Five small linear drives in a prosthetic hand share one screw. It must hold its load with the motor off.

Positions are from the front of the screw's thrust shoulder, forward positive.

- The nut is a bronze rod, 7.2 mm of thread. Its thread's rear end travels from 2.1 to 16.8 mm.
- Behind the shoulder: a 3.06 mm bronze bush whose flange begins at −1.35, and a 3 mm thrust ball bearing, ending at −7.85. In one of the five drives these two change places.
- Then a gear with a 2.35 mm square bore, to −10.85, held by an M2 nut 1.6 mm high.
- The bearings keep 0.15 mm of end float when the gear is tight.
- Load: 610 N pulling forward, through gear and nut; 530 N pushing back, on the bush's flange.
- Speed about 1,300 rpm; greased.
- 10,000 a year.

Holding without power asks for a shallow thread. M4 × 0.7 has a lead angle of 3.6°, so it locks with greased bronze.

At 10,000 a year I form the blank cold from 304 wire and roll the threads. Forming also hardens the steel to about 450 MPa. Only the journal is ground, to 2.99 mm.

The thread reaches 22.5 mm, so the nut keeps about 5.3 mm engaged at its far end. A short run-out, 0.8 mm long, stays 1.3 mm clear of it at the near end.

The collar is 5.2 mm across and 1.2 mm thick. The backward push gives 530 / 13.9 = 38 MPa on the bronze. The gear sits on a 2.25 mm square and is clamped on the end of the round journal, which sets the end float. The M2 tail is the weakest section: 610 / 2.07 = 295 MPa.

The part in build123d (millimetres):

```python
"""Lead screw. Cold formed to class 70: rolled M4 thread, collar, journal, square, and an M2 tail that yields at 930 N.
A finger's grip pulls it onto the thrust ball bearing; 50 N on the finger's back push the collar onto the bronze bush's flange with 530 N, or 38 MPa.
The nut clamps the gear on the journal's end, so the bearings keep their end float"""

import math
from build123d import *

CUT = Mode.SUBTRACT
PLAN = Plane.XY
SCREW_D = 4
SCREW_LONG = 22.5
JOURNAL = 3
SCREW_FLATS = 2.25
TAIL = 2.1
SCREW_COLLAR = 1.2
SCREW_COLLAR_D = 5.2
RUN_OUT = 0.8
BUSH_FLANGE = 0.5
WEB = 2.5
THRUST_WIDE = 3.5
END_FLOAT = 0.15
GEAR_WIDE = 3
BEARING_FLOOR = SCREW_COLLAR + END_FLOAT + BUSH_FLANGE
STACK = BEARING_FLOOR + WEB + THRUST_WIDE  # collar and journal


def outline(corners):
    """A face inside corners (x, y) and arcs (centre x, y, radius), anticlockwise; a negative radius is hollow."""
    rounds = [(Vector(c[0], c[1]), c[2] if len(c) > 2 else 0) for c in corners]
    pairs = list(zip(rounds, rounds[1:] + rounds[:1]))
    normals = [math.atan2((b - a).Y, (b - a).X) - math.acos((r - s) / (b - a).length) for (a, r), (b, s) in pairs]
    out, edges = lambda t: Vector(math.cos(t), math.sin(t)), []
    for k, ((a, r), (b, s)) in enumerate(pairs):
        before, after = normals[k - 1], normals[k]
        if r:
            sweep_by = (after - before) % math.tau - math.tau * (r < 0)
            edges.append(Edge.make_three_point_arc(a + out(before) * r, a + out(before + sweep_by / 2) * r, a + out(after) * r))
        edges.append(Edge.make_line(a + out(after) * r, b + out(after) * s))
    return Face(Wire(edges))


def oblong(x0, x1, y0, y1, r=0):
    return [(x0 + r, y0 + r, r), (x1 - r, y0 + r, r), (x1 - r, y1 - r, r), (x0 + r, y1 - r, r)]


def pad(plane, corners, low, high, mode=Mode.ADD, draft=0):
    """Extrudes an outline, or one circle (x, y, radius), between two levels of a plane."""
    with BuildSketch(plane.offset(low)) as sketch:
        if len(corners) == 1:
            with Locations(corners[0][:2]):
                Circle(corners[0][2])
        else:
            add(outline(corners))
    extrude(sketch.sketch, high - low, dir=plane.z_dir, taper=draft, mode=mode)


def spin(profile, plane=PLAN, mode=Mode.ADD):
    """Revolves a profile of (diameter, z) about the plane's normal."""
    with BuildSketch(Plane(plane.origin, plane.x_dir, -plane.y_dir)) as sketch:
        with BuildLine():
            Polyline([(d / 2, z) for d, z, *_ in profile], close=True)
        make_face()
    revolve(sketch.sketch, Axis(plane.origin, plane.z_dir), mode=mode)


GEAR_END = -STACK - GEAR_WIDE
TAIL_END, SCREW_JOURNAL = GEAR_END + 0.3, JOURNAL - 0.01
SCREW = [(0, GEAR_END - TAIL), (1.5, GEAR_END - TAIL), (2, GEAR_END - TAIL + 0.25), (2, TAIL_END), (1.75, TAIL_END), (1.75, TAIL_END + 0.5),
         (SCREW_JOURNAL, TAIL_END + 0.5), (SCREW_JOURNAL, -SCREW_COLLAR), (SCREW_COLLAR_D, -SCREW_COLLAR), (SCREW_COLLAR_D, 0), (3.55, 0), (3.55, RUN_OUT), (SCREW_D, RUN_OUT),
         (SCREW_D, SCREW_LONG - 0.4), (SCREW_D - 0.8, SCREW_LONG), (0, SCREW_LONG)]

with BuildPart() as flats:
    pad(PLAN, [(0, 0, 3)], GEAR_END, -STACK)
    pad(PLAN, oblong(-SCREW_FLATS / 2, SCREW_FLATS / 2, -SCREW_FLATS / 2, SCREW_FLATS / 2), GEAR_END, 0, CUT)
with BuildPart() as screw:
    spin(SCREW)
    add(flats.part, mode=CUT)

result = screw.part
```
